The first barrier against mud on a pedal spindle, where the spinning hub ends and the bare spindle runs on towards the crank.

- Spindle: 11 mm diameter, plated steel; the seal stays with it.
- Hub: flat anodised end face, square to the spindle, turning against the seal. The face starts at a 14 mm bore and is only 16 mm high, so the usable ring is 1 mm wide.
- Free spindle towards the crank: about 6 mm at 11 mm diameter.
- The seal slides on from the tip, over smaller diameters.
- Low drag: the platform must spin freely.
- Hose water, grit and direct sunlight.
- 20,000 a year.

With 1 mm of face to run on, the lip's place is settled first: its flat edge runs between 14.5 and 15.4 mm diameter, just outside the bore and inside the hub's edge. It can't be moulded at those diameters. Rubber keeps its volume, so on the spindle the outer one would grow to √(15.4² + 11² − 10²) = 16.1 mm and the inner one to 15.2 mm, which would take the lip past the hub's edge at top and bottom. So the flat is moulded 0.7 mm smaller, from 13.8 to 14.7 mm, and stretches to its place.

The seal is one moulded ring of chloroprene rubber, which stands sunlight better than nitrile. A collar with a 10 mm hole stretches 10 % over the 11 mm spindle and holds by its own grip, so the spindle needs no groove. A web 0.5 mm thick joins the collar to the lip. It presses the lip 0.3 mm against the hub, which closes the gap. The web has to bend easily, or it costs drag. At 0.8 mm thick, with a lip root of 0.9 mm, it would be only 0.35 mm long, shorter than it is thick, and stiff. At 0.5 mm, with a root of 0.6 mm, it is 0.65 mm long, and its thickness alone makes it about a quarter as stiff in bending.

The whole seal takes up 2.1 mm of spindle. It is pressed in a shut mould that parts at the seal's back, so no flash forms at the lip, and the lip ends in a small flat instead of a feather edge.

The model, in FreeCAD:

```python
"""Dust seal. A collar grips the spindle; a web presses the lip to the hub's end face at x = 0."""

import FreeCAD as App
import Part
from FreeCAD import Vector

LAND_D = 11
DUST_D, DUST_L = 14.7, 2.1  # as moulded; on the spindle the lip stretches to 15.4
DUST_COLLAR, DUST_WALL, DUST_GRIP, DUST_SQUEEZE = 1, 0.5, 1, 0.3  # stretched 10 % on the spindle, its lip pressed to the hub


def turned(profile):
    """A solid of revolution about X from corners (x, radius)."""
    points = [Vector(x, radius, 0) for x, radius in profile]
    face = Part.Face(Part.makePolygon(points + points[:1]))
    return face.revolve(Vector(0, 0, 0), Vector(1, 0, 0), 360)


r, inner = DUST_D / 2, (LAND_D - DUST_GRIP) / 2
seal = turned([(-DUST_L, inner), (-0.4, inner), (-0.4, inner + DUST_COLLAR), (DUST_WALL - DUST_L, inner + DUST_COLLAR + 0.1), (DUST_WALL - DUST_L, r - DUST_WALL - 0.1),
               (DUST_SQUEEZE, r - 0.45), (DUST_SQUEEZE, r), (-DUST_L, r)])

result = seal
Part.show(result)
```
